Outside the chamber, a heater lead has to be joined to a copper rod at 200 A, 2 minutes in 10. Design the block between them, 40 a year.

The datum is the rod's axis. The rod is 8 mm across and free over 16 mm. It is brazed into a ceramic tube, so no spanner may twist it, and the block must come off again.

The lead's M8 lug is 16 mm wide. Its hole lies 18 mm to one side, and it rests on a plane 7 mm above the axis. Its 13 mm barrel starts 28 mm out and dips below that plane. On one pole, an M3 x 8 screw holds a thermal switch 9 mm out on the lug's side, 7 mm below the axis. Both poles use the same block.

The block stays inside a guard of 70 mm bore, below 75 °C.

To spare the ceramic, the M8 screw is tightened on the bench, before the block goes on the rod. On the machine only one M4 screw is turned: it closes a slit jaw on the rod, and opens it again for service.

The block is OFHC copper, milled from flat bar, 42 x 14 x 16 mm. Beside the M8 thread 8 x 14 = 112 mm² remain, or 200/112 = 1.8 A/mm². Its tail ends 27 mm from the rod's axis, 1 mm short of the lug's barrel.

The slit is 1 mm wide and runs from the 8 mm bore to the jaw's end. It is cut last, so the block stays stiff until then. The upper jaw is stepped down by 2 mm under the screw's head, so an M4 x 12 ends flush with the underside. The M3 hole for the switch is in every block, so either fits either pole.

CAD program (OpenSCAD, mm):

```openscad
// Terminal block. The rod's axis is z; y points up, and x towards the lug.

$fn = 96;

// [thread, size]
PITCH = [[2, 0.4], [3, 0.5], [4, 0.7], [5, 0.8], [6, 1], [8, 1.25]];
CORE = [[2, 1.6], [3, 2.5], [4, 3.3], [5, 4.2], [6, 5], [8, 6.8]];
CLEAR = [[2, 2.4], [3, 3.4], [4, 4.5], [5, 5.5], [6, 6.6], [8, 9]];
M3_TAP = 8;       // a blind M3's depth
TAP_RUN_OUT = 3;  // pitches drilled beyond a thread
ROD_OUTER_D = 8;
TERMINAL_W = 16;
TERMINAL_T = 14;
TERMINAL_JAW = 15;
TERMINAL_TAIL = 27;
TERMINAL_SCREW_X = -10;
TERMINAL_STEP_X = -5;
TERMINAL_SEAT = 5;
LUG_X = 18;
SLIT = 1;
CUTOUT_X = 9;
ALONG_Y = [-90, 0, 0];
eps = 0.01;

// A blind tapped hole down from z = 0.
module tapped(d, depth) {
    core = lookup(d, CORE);
    floor_z = -depth - TAP_RUN_OUT * lookup(d, PITCH);
    rotate_extrude()
        polygon([
            [0, eps], [d / 2, eps], [d / 2, -depth], [core / 2, -depth],
            [core / 2, floor_z], [0, floor_z - 0.3 * core]
        ]);
}

difference() {
    translate([-TERMINAL_JAW, -TERMINAL_T / 2, -TERMINAL_W / 2])
        cube([TERMINAL_TAIL + TERMINAL_JAW, TERMINAL_T, TERMINAL_W]);

    cylinder(d = ROD_OUTER_D, h = TERMINAL_W + 2 * eps, center = true);

    translate([-TERMINAL_JAW - eps, -SLIT / 2, -TERMINAL_W / 2 - eps])
        cube([TERMINAL_JAW + eps, SLIT, TERMINAL_W + 2 * eps]);

    // the upper jaw is stepped down for its screw's head
    translate([TERMINAL_STEP_X - TERMINAL_JAW, TERMINAL_SEAT, -TERMINAL_W / 2 - eps])
        cube([TERMINAL_JAW, TERMINAL_T, TERMINAL_W + 2 * eps]);

    translate([TERMINAL_SCREW_X, 0, 0]) rotate(ALONG_Y) {
        cylinder(d = lookup(4, CLEAR), h = TERMINAL_T);
        cylinder(r = 2, h = TERMINAL_T + 2 * eps, center = true);  // M4
    }

    translate([LUG_X, 0, 0]) rotate(ALONG_Y)
        cylinder(r = 4, h = TERMINAL_T + 2 * eps, center = true);  // M8

    // for the thermal switch's screw
    translate([CUTOUT_X, -TERMINAL_T / 2, 0]) rotate([90, 0, 0])
        tapped(3, M3_TAP);
}
```
